To measure a robot joint's angle, a magnet ring has to turn with the end of a steel tube, just above a sensor on a circuit board. Design the piece that carries the ring.

z 0 is the tube's end face, plus pointing away from the board. The tube is 18 mm outside, with a thread of 0.5 mm pitch on its last 5 mm. Wires run through it, inside a thin plastic liner of 15.6 mm bore and 0.2 mm wall that must not creep out. The ring is 21 x 34 x 2 mm. The sensor's top is at z -7.4, and the air gap must be 0.4 mm without shims.

The flange of a rubber grommet hangs above, down to z 1.7; its 6 mm tail enters the bore. The tube is already in place when the piece goes on, so tools reach it only from above. The joint turns at 150°/s, ±360°; the piece carries no load but its own. 2,000 a year.

Setting the gap without shims calls for a hard stop. A 1 mm lip at the top lands on the tube's end, and the ring's seat is 5 mm below that face, so the ring's underside comes to z -7.0, 0.4 mm over the sensor. The lip also keeps the liner in. At the liner's own bore of 15.6 mm it wouldn't do so surely: the 0.3 mm chamfer on its lower edge is wider than the liner's 0.2 mm wall, so the liner would meet only a slope that can squeeze it inward and past. The lip's bore is therefore 14.6 mm; its flat face starts at 15.2 mm and covers the whole wall.

Threads centre poorly, so the lower 3.5 mm of the bore are plain, 18.03 mm on the 18 mm tube; the thread takes the 3.5 mm above, with a relief groove under the lip. Together with the play under the ring itself, this fit can put the ring 0.03 mm off centre. That error repeats each turn and can be calibrated out.

The collar is 30 mm across and 6 mm high, and its top at z 1 stays 0.7 mm under the grommet. Two 2 mm holes in the top take a pin driver. The thread goes on with medium thread locker, since a hub that works loose reads as a false angle. The ring is bonded on a 20.97 mm seat below the collar. Turned from 6061, it adds little mass.

The part in build123d (millimetres):

```python
"""Encoder hub 25. Its plain bore centres it on the tube; a pin driver screws it home from above, until its lip meets the tube's end.
Here z 0 is the joint's centre; the tube's end, which is the brief's z 0, lies at z 52.4."""

import math
from dataclasses import dataclass
from build123d import *

SLIP = 0.03
EDGE = 0.3
SEAM_GAP, LIP = 0.5, 3  # the next housing's skirt laps the neck and ends short of the band
BAND_STRETCH = 1.5
FINE_PITCH = 0.5  # of the clutch nuts and encoder hubs
SUNK_HEAD = {2.5: (4.7, 1.5, 5.6), 3: (5.5, 1.65, 6.6)}  # ISO 14581: across, high, and its countersink
BEARINGS = {6802: (15, 24, 5), 6803: (17, 26, 5), 6804: (20, 32, 7), 6805: (25, 37, 7), 6806: (30, 42, 7)}
THREAD_RELIEF = 0.2
RIM_WIDTH = 4
PLUNGER = 3
STAR_AT = 11
STAR = 2
STAR_ROOM = 0.5
WASHER = 0.6
WAVE_FITTED = 1.5
HUB_SCREW = 6.5
NUT = 2.5
NUT_ROOM = 0.6
PIN_HOLE = 2
PIN_DEPTH = 3
MAGNET = 2
POLE_PAIRS = 32
TRACK_SPACING = 3.6
SENSOR = 0.9
AIR_GAP = 0.4
COLLAR = 6
COLLAR_THREAD = 3.5
PILLAR_LOW = 20
BOARD = 1.6
SENSOR_GAP = SENSOR + AIR_GAP
SOCKET_ANGLES = {"J1": -5, "J2": 90, "J3": 258, "J4": 115, "J5": 22}
LINER = 0.2
SPIGOT_WALL = 6


def sin(angle):
    return math.sin(math.radians(angle))


def cos(angle):
    return math.cos(math.radians(angle))


@dataclass(eq=False)
class Seam:
    """A neck that takes the next piece's spigot, with a ring of countersunk screws under a band or cover"""

    d: float
    neck: float
    bore: float
    screw: float
    screw_length: float
    count: int
    band: float

    def __post_init__(self):
        self.length = self.band + LIP
        self.head, self.head_height, self.sink = SUNK_HEAD[self.screw]
        self.cone = (self.sink - self.screw) / 2
        self.tip = self.cone - self.head_height + self.screw_length
        self.tapped, self.through = self.screw_length + 1, (self.neck - self.bore) / 2 + SPIGOT_WALL + 1.5
        self.band_bore = self.neck - BAND_STRETCH
        self.dowel_at = (self.neck + self.bore) / 4


SHOULDER_SEAM = Seam(d=118, neck=110, bore=100, screw=3, screw_length=10, count=24, band=6)


class Module:
    """One size of joint. Its origin is where its axis (z, toward the cap) crosses that of its branch (x)."""

    def __init__(self, **sizes):
        self.front, self.out, self.mouth, self.bearings = sizes["front"], sizes["out"], sizes["mouth"], sizes["bearings"]
        self.gear_length, self.flange, self.cam, self.seal_sunk = sizes["gear_length"], sizes["flange"], sizes["cam"], sizes["seal_sunk"]
        self.stator, self.rotor, self.stack, self.winding = sizes["stator"], sizes["rotor"], sizes["stack"], sizes["winding"]
        self.rear_wall, self.tube, self.tube_seal_width = sizes["rear_wall"], sizes["tube"], sizes["tube_seal_width"]
        self.brake_at, self.socket_at, self.signal_angle = sizes["brake_at"], sizes["socket_at"], sizes["signal_angle"]
        self.watts, self.magnet_seat, self.magnet, self.pole = sizes["watts"], sizes["magnet_seat"], sizes["magnet"], sizes["pole"]
        self.r = self.front.d / 2
        self.skirt = -self.out + self.front.band + SEAM_GAP
        self.rim = self.mouth + 2 * RIM_WIDTH
        self.journal, self.front_seat, self.bearing_width = BEARINGS[self.bearings[0]]
        self.tail, self.rear_seat, _ = BEARINGS[self.bearings[1]]
        # Stations along the axis, from the output to the cap
        self.gear_face = -self.out + self.front.length + 1
        self.gear_back = self.gear_face + self.gear_length
        self.shaft_nose = self.gear_face + 1 + self.cam - 1.5
        self.land, self.land_end = self.tube + 2, self.shaft_nose + self.tube_seal_width + 0.5
        self.seal_at = self.gear_back - self.seal_sunk
        self.bearing_at = self.seal_at + SEAL_WIDTH + 1.5
        self.bearing_back = self.bearing_at + self.bearing_width
        self.plate_back = self.bearing_back + SNAP_ROOM
        self.ledge = self.gear_back + 2 * self.flange
        self.stack_at = self.plate_back + ROTOR_ROOM + ROTOR_OVERHANG
        self.pilot_end, self.pocket_at = self.stack_at - STACK_ROOM, self.stack_at - self.winding - 1
        self.pocket_hub, self.pocket = self.rotor + 1, self.stator - 3
        self.floor = self.stack_at + self.stack + self.winding + 1
        self.motor_back = self.floor + self.rear_wall
        self.hub_at = self.floor + self.bearing_width
        self.nut_at = self.motor_back + STAR_AT + STAR + WASHER
        self.magnet_at = self.nut_at + NUT + NUT_ROOM
        self.shaft_end = self.magnet_at - 1.5
        self.set_screw_at = self.motor_back + HUB_SCREW
        self.wave_at = self.motor_back + STAR_AT - WASHER - WAVE_FITTED
        self.board_at = self.motor_back + PILLAR_LOW
        self.board_top = self.board_at + BOARD
        self.collar_at = self.board_top + SENSOR_GAP + MAGNET
        self.tube_end = self.collar_at + COLLAR - 1
        self.liner_bore, self.liner_length = self.tube - 2 - 2 * LINER, round(self.out + self.tube_end - 1)
        self.star_seat, self.hub_d, self.nut, self.collar = self.tail + 5, self.tail + 11, self.tail + 13, self.tube + 12
        self.star_reach = self.brake_at - PLUNGER / 2 - STAR_ROOM
        self.sensor_at = POLE_PAIRS * self.pole / math.pi - TRACK_SPACING / 2
        self.sockets = {**SOCKET_ANGLES, "J6": self.signal_angle}
        self.amps = round(self.watts / 48, 1)
        # The middle of the six transistors, which lie under the board beside the motor's socket and outside the encoder ring
        self.row = self.socket_at * cos(self.sockets["J3"]), min(self.socket_at * sin(self.sockets["J3"]) + 7, -self.magnet / 2 - 1.9)


SEAL_WIDTH = 4
SNAP_ROOM = 3.5
ROTOR_OVERHANG = 0.5
ROTOR_ROOM, STACK_ROOM = 1, 0.5  # from the front plate's hub to the rotor, and from its rim to the stack
LARGE = Module(size=25, front=SHOULDER_SEAM, side=SHOULDER_SEAM, out=71, branch=64, top=68, cap=9, mouth=98, lid=87, wall=4,
               gear_length=34, gear_ring=24, gear_bolts=102, gear_count=12, gear_screw=4, gear_screw_length=40, flange=4, ledge_h=11,
               spline=85, spline_bolts=77, spline_count=16, spline_screw_length=12, hat=61, brim=88, cam=12, cam_bolts=33, cam_screw=3, cam_screw_length=12,
               stator=85, rotor=54, stack=30, winding=5, cup=91, pilot=92, rear_wall=6, shaft_head=40, seal=47, seal_sunk=10, bearings=(6806, 6805),
               tube=18, tube_seal=26, tube_seal_width=4, brake_at=30, pillar_at=37, board=88, socket_at=34, signal_angle=160, lead_at=30, lead_angle=215, lead_rise=238, lead_hole=14, eye=13,
               rated=140, peak=204, slip=220, speed=150, watts=490, motor_nm=1.85, gear_grams=1310, stator_grams=750, rotor_grams=290, wave=0.8, wave_newtons=220,
               magnet_seat=21, magnet=34, pole=1.5, sensor="iC-MU150", front_ring=(66, 1), rear_ring=(92, 1), heat_bridge=True,
               branch_plug="XT30", tube_plug="XT30", motor_plug="MR30", motor_wire="AWG16 PTFE")
DOWN = (Align.CENTER, Align.CENTER, Align.MAX)


def polar(radius, angle, z=0):
    return Pos(radius * cos(angle), radius * sin(angle), z)


def bolt_circle(d, count, z, start=0, way=Location()):
    return [polar(d / 2, start + 360 * k / count, z) * way for k in range(count)]


def stepped(start, outside, inside=(), edge=EDGE):
    """Half section of a turned piece from z = start: steps of (diameter, z where it ends), with the corners chamfered."""

    def corners(steps):
        begins = [start, *(end for _, end in steps)]
        return [Vector(d / 2, z) for (d, end), begin in zip(steps, begins) for z in (begin, end)]

    outline, points = corners(outside) + corners(inside or [(0, outside[-1][1])])[::-1], []
    for before, corner, after in zip(outline[-1:] + outline, outline, outline[1:] + outline[:1]):
        back, on = before - corner, after - corner
        cut = min(edge, round(0.4 * min(back.length, on.length), 1))
        if cut and corner.X and on.cross(back).Z > 0:
            points += [corner + back.normalized() * cut, corner + on.normalized() * cut]
        else:
            points.append(corner)
    with BuildSketch(Plane.XZ) as section:
        Polygon(*points, align=None)
    return section.sketch


def holes(places, d, depth):
    with Locations(*places):
        Cylinder(d / 2, depth, align=DOWN, mode=Mode.SUBTRACT)


def collar_holes(m):
    return bolt_circle((m.tube + m.collar) / 2, 2, m.collar_at + COLLAR)


m = LARGE

end = m.collar_at + COLLAR
with BuildPart() as hub:
    revolve(stepped(m.collar_at - MAGNET, [(m.magnet_seat - SLIP, m.collar_at), (m.collar, end)],
                    [(m.tube + SLIP, m.tube_end - COLLAR_THREAD), (m.tube, m.tube_end), (m.liner_bore - 1, end)]))  # the lip reaches in past the liner by more than its chamfer
    holes([Pos(0, 0, m.tube_end)], m.tube + THREAD_RELIEF, 2 * FINE_PITCH)
    holes(collar_holes(m), PIN_HOLE, PIN_DEPTH)

result = hub.part
```
